A puff of air from a foot pump has to push a magnet down inside a valve. This part turns the air's pressure into that push and keeps the air in.

Datum: top face of the valve body, whose bore is 36.5 mm there.
- The magnet's steel cup has a flat top 26.5 mm across at +0.7 mm, 0.8 mm thick, with a 3 mm centre hole. It moves down 4.2 mm and must stay centred.
- The cover above has a groove 41.8 mm across and 2 mm deep for the rim. Inside that, its room is 38.4 mm wide, narrowing to 37.4 mm at the roof, +5.5 mm.
- Three stops in the cover end at +1.8 mm and set the rest position.
- A light spring of 4.4 mm inside diameter stands on the middle.
- Pressure is 0.3 bar; the magnet's spring resists with up to 16.5 N.
- 500 strokes a day, in air.

900 pieces a year.

16.5 N at 0.03 MPa needs 550 mm² of working area. A pad of 26 mm diameter in a 36.2 mm rim works at their mean, 31.1 mm. That is 760 mm² and 23 N, part of which bends the rubber.

The web between them is 0.8 mm thick and arched upward with an inner radius of 2.55 mm. The arch is about 9 mm long, and at full stroke the straight distance is only 6.6 mm, so the web rolls and doesn't stretch. Its crest stays 0.35 mm below the cover's roof.

The pad is 1.1 mm thick, which fills the space between magnet cup and stops. A 3.4 mm stub grips the cup's 3 mm hole, and a 4.2 mm pip above centres the spring.

The rim is 2.5 mm thick in a 2 mm groove, so it seals with 20% squeeze. I mould it in NBR of 65 Shore A, which holds air well, parted at the rim's outer edge.

The model, in FreeCAD:

```python
"""Air diaphragm. The valve body's top face, the brief's datum, is at z = BODY_H, 17.5 mm above the origin."""

import math

import FreeCAD as App
import Part
from FreeCAD import Vector

SQUEEZE, STRETCH = 0.25, 0.4  # rubber is drawn free: so far into each face that it seals on, and so tight on a stem
FLANGE_T = 3
WEB = 0.8
DISK_T = 0.5
DISK_Z = 3.4
DISK_HOLE = 3
SPRING_PIP = 4.2
DISK_LIFT = 1.6
MAGNET_STROKE = 4.2
CUP_T = 1
CUP_ROOF = DISK_Z + DISK_T + DISK_LIFT
MAGNET_H = 5
MAGNET_GAP = 0.5
MAGNET_TOP = CUP_ROOF + CUP_T + MAGNET_GAP + MAGNET_STROKE + MAGNET_H
KEEPER_T = 0.8
KEEPER_POCKET = 1.2
KEEPER_TOP = MAGNET_TOP + KEEPER_POCKET + KEEPER_T
BODY_H = 17.5
BODY_R = 18.1
AIR_PAD_R, AIR_PAD_Z, BEAD_R, BEAD_H = 13, 19.3, 20.9, 2  # the air diaphragm, 65 Shore A, sweeps 3.6 cm3 and pushes with 19 N


def diaphragm(pad, rim):
    """A pad and a rim bead, each (inner r, outer r, bottom, top), joined by a rolling web."""
    middle, radius = (pad[1] + rim[0]) / 2, (rim[0] - pad[1]) / 2
    outside = radius + WEB
    web_end = middle + math.sqrt(outside**2 - (rim[3] - pad[3]) ** 2)  # where the web leaves the top of the bead
    pad_side = Part.makePolygon([
        Vector(middle - outside, 0, pad[3]),
        Vector(pad[0], 0, pad[3]),
        Vector(pad[0], 0, pad[2]),
        Vector(pad[1], 0, pad[2]),
        Vector(pad[1], 0, pad[3]),
    ])
    web_inside = Part.Arc(
        Vector(pad[1], 0, pad[3]), Vector(middle, 0, pad[3] + radius), Vector(rim[0], 0, pad[3])
    ).toShape()
    rim_side = Part.makePolygon([
        Vector(rim[0], 0, pad[3]),
        Vector(rim[0], 0, rim[2]),
        Vector(rim[1], 0, rim[2]),
        Vector(rim[1], 0, rim[3]),
        Vector(web_end, 0, rim[3]),
    ])
    web_outside = Part.Arc(
        Vector(web_end, 0, rim[3]), Vector(middle, 0, pad[3] + outside), Vector(middle - outside, 0, pad[3])
    ).toShape()
    profile = Part.Face(Part.Wire(pad_side.Edges + [web_inside] + rim_side.Edges + [web_outside]))
    return profile.revolve(Vector(0, 0, 0), Vector(0, 0, 1), 360)


body = diaphragm((0, AIR_PAD_R, KEEPER_TOP, AIR_PAD_Z), (BODY_R, BEAD_R - 0.3, BODY_H - SQUEEZE, BODY_H + BEAD_H + SQUEEZE))

result = body.multiFuse([
    Part.makeCylinder((DISK_HOLE + STRETCH) / 2, KEEPER_T, Vector(0, 0, KEEPER_TOP - KEEPER_T)),  # centres the magnet cup
    Part.makeCylinder(SPRING_PIP / 2, FLANGE_T, Vector(0, 0, KEEPER_TOP)),  # centres the air spring
]).removeSplitter()
Part.show(result)
```
